For cleaning, a robot's feed valve is unscrewed by hand from under its disinfectant tank. This seal keeps the joint tight.
- The valve's plastic body has an M24 × 1.5 thread. Below it are a relief, 22 mm across and 3 mm long, and a flange, 34 mm across, that faces upward.
- It screws up against the flat end of a boss, 30 mm across, with the thread in its bore.
- The seal lies between flange and boss. It must stay on the valve when that is taken out, and go on over the thread by hand.
- Finger torque must be enough to seal a head of about 200 mm of liquid.
- It sits in hypochlorous acid or hydrogen peroxide all day.

The pressure is tiny, about 2 kPa, and both faces are flat. A plain washer cut from FKM sheet is therefore enough, and no groove has to be machined for an O-ring. FKM is chosen for the disinfectants; a soak test should confirm it.

The bore is 22.4 mm. It lies loosely in the 22 mm relief, but is smaller than the 24 mm thread, so the washer can't drop off during cleaning. To fit it, the rubber stretches by about 7%, which fingers manage.

The outside is 31 mm: it covers the whole 30 mm boss and stays inside the 34 mm flange. The sealing land between thread and boss edge is 3 mm wide.

At 1.5 mm thick, the washer would take a squeeze of 0.3 mm, or 20%, but fingers can't give that. In common FKM sheet of 75 Shore A, with a modulus of about 7 MPa, it needs at least 0.2 × 7 = 1.4 MPa on the land's 254 mm², or about 360 N. Fingers turn the flange with about 1 N m, which friction in the thread and on the washer leaves at roughly 100 N. That is still 0.4 MPa on the land, some 200 times the liquid's pressure, so sound faces seal. But the washer gives by less than 0.1 mm, which evens out only very small faults in the plastic. The sheet should therefore be a soft grade, 60 Shore A, which gives about twice as much, and the joint should be tried by hand under a full tank. Half the relief's length stays free above the washer.

CAD program (FreeCAD, mm):

```python
"""Valve cap seal."""

import FreeCAD as App
import Part
from FreeCAD import Vector

VALVE_SEAL_T = 1.5
VALVE_BOSS_D = 30
VALVE_RELIEF = (22, 3)

bore = VALVE_RELIEF[0] + 0.4
outside = VALVE_BOSS_D + 1
height = VALVE_SEAL_T

seal = Part.makeCylinder(outside / 2, height)
result = seal.cut(Part.makeCylinder(bore / 2, height))
Part.show(result)
```
